Users bolt their fingers to the outer end of this piece, which slides 13 mm in and out of a sealed gripper. From the middle of its back face, the lip seal lies between 20.8 and 25.2 mm when closed and between 7.8 and 12.2 mm when open; it is made for a 32 mm shaft. The closed outer face should stand just clear of the seal's block, which ends at 27 mm. The slide behind offers a face about 21.5 mm high, centred on the axis, M6 threads at y = ±9 and 4 mm dowels at z = ±6. Fingers need four M4 at (±7, ±10) and two 5 mm H7 holes at (0, ±10). They pull with 733 N, 100 mm above the axis, under washdown. Two per gripper, 800 a year.

A seal works best on a plain round shaft, so this is a turned cylinder, 32 mm in diameter and 28 mm long. I use 420 stainless, hardened against grit and ground where the lips run.

The finger load makes 73 N m at the back joint. Two M6 stainless screws at 10 N m clamp with about 17 kN. On a flat face 21.5 mm high the joint would open at 17,000 x 21.5/6 = 61 N m. I therefore relieve the middle 13 mm by 0.2 mm, so that it bears above and below the screws. Tipping about a pad's inner edge, with the finger's pull taken off the clamp, then takes (17,000 - 733) x 6.5 = 106 N m.

The screw heads sink 7.5 mm into the outer face, under the finger. Water can follow the screws, so each has an O-ring seat round it in the back face. The finger's threads and pin holes are blind for the same reason. Slip-fit holes in the back take the dowels.

The part in CadQuery (millimetres):

```python
"""Round jaw. Origin in the middle of the back face; x runs outward."""

import cadquery as cq

SIDES = (1, -1)
LEAD = 0.3
BOLT_HOLE = 6.4
ROOT_R = 0.5
JAW_D, JAW_L, JAW_EDGE = 32, 28, 0.6
JAW_SCREW_Y = 9
JAW_SINK_D, JAW_SINK_DEPTH = 11.4, 7.5
JAW_RELIEF_H, JAW_RELIEF_DEPTH = 13, 0.2
FINGER_Y, FINGER_Z = 7, 10
FINGER_THREAD_D, FINGER_THREAD_PITCH = 4, 0.7
FINGER_THREAD_DEPTH, FINGER_THREAD_DRILLED = 9, 11.5  # depths of the tap's tip, three pitches or more past the screw's, and of the core hole
FINGER_PIN_D, FINGER_PIN_DEPTH = 5, 6
JAW_DOWEL_Z = 6
JAW_SCREWS = [(j * JAW_SCREW_Y, 0) for j in SIDES]
JAW_DOWELS = [(0, k * JAW_DOWEL_Z) for k in SIDES]
FINGER_PINS = [(0, k * FINGER_Z) for k in SIDES]
FINGER_SCREWS = [(j * FINGER_Y, k * FINGER_Z) for j in SIDES for k in SIDES]
DOWEL_L = 10
DOWEL_IN = 6
DOWEL_SLIP = 4.04
DOWEL_ROOM = 0.5  # past the free end
DOWEL_SEAT_DEPTH = DOWEL_L - DOWEL_IN + DOWEL_ROOM
REAM_STOCK, REAM_ROOM = 0.2, 0.6  # a reamed hole is drilled so much smaller and deeper
CORD_DEPTH = 1.1
JAW_RING_SEAT_D = 9.8

jaw = (
    cq.Workplane("YZ")
    .circle(JAW_D / 2)
    .extrude(JAW_L)
    .edges("%CIRCLE")
    .chamfer(JAW_EDGE)
)

# front face: screw heads, finger screws and finger pins
jaw = (
    jaw.faces(">X")
    .workplane()
    .pushPoints(JAW_SCREWS)
    .hole(JAW_SINK_D, JAW_SINK_DEPTH)
    .edges("%CIRCLE")
    .edges(">>X[2]")
    .fillet(ROOT_R)
    .faces(">X")
    .workplane()
    .pushPoints(JAW_SCREWS)
    .hole(BOLT_HOLE)
    .pushPoints(FINGER_SCREWS)
    .hole(FINGER_THREAD_D - FINGER_THREAD_PITCH, FINGER_THREAD_DRILLED)
    .pushPoints(FINGER_SCREWS)
    .hole(FINGER_THREAD_D, FINGER_THREAD_DEPTH)
    .pushPoints(FINGER_PINS)
    .hole(round(FINGER_PIN_D - REAM_STOCK, 1), FINGER_PIN_DEPTH + REAM_ROOM)
    .pushPoints(FINGER_PINS)
    .hole(FINGER_PIN_D, FINGER_PIN_DEPTH)
)

# back face: dowels, ring seats and relief
jaw = (
    jaw.faces("<X")
    .workplane()
    .pushPoints(JAW_DOWELS)
    .hole(round(DOWEL_SLIP - REAM_STOCK, 1), DOWEL_SEAT_DEPTH + REAM_ROOM)
    .pushPoints(JAW_DOWELS)
    .cskHole(DOWEL_SLIP, DOWEL_SLIP + 2 * LEAD, 90, DOWEL_SEAT_DEPTH)
    .pushPoints(JAW_SCREWS)
    .hole(JAW_RING_SEAT_D, CORD_DEPTH)
    .cut(cq.Workplane().box(2 * JAW_RELIEF_DEPTH, JAW_D, JAW_RELIEF_H))
)

result = jaw
```
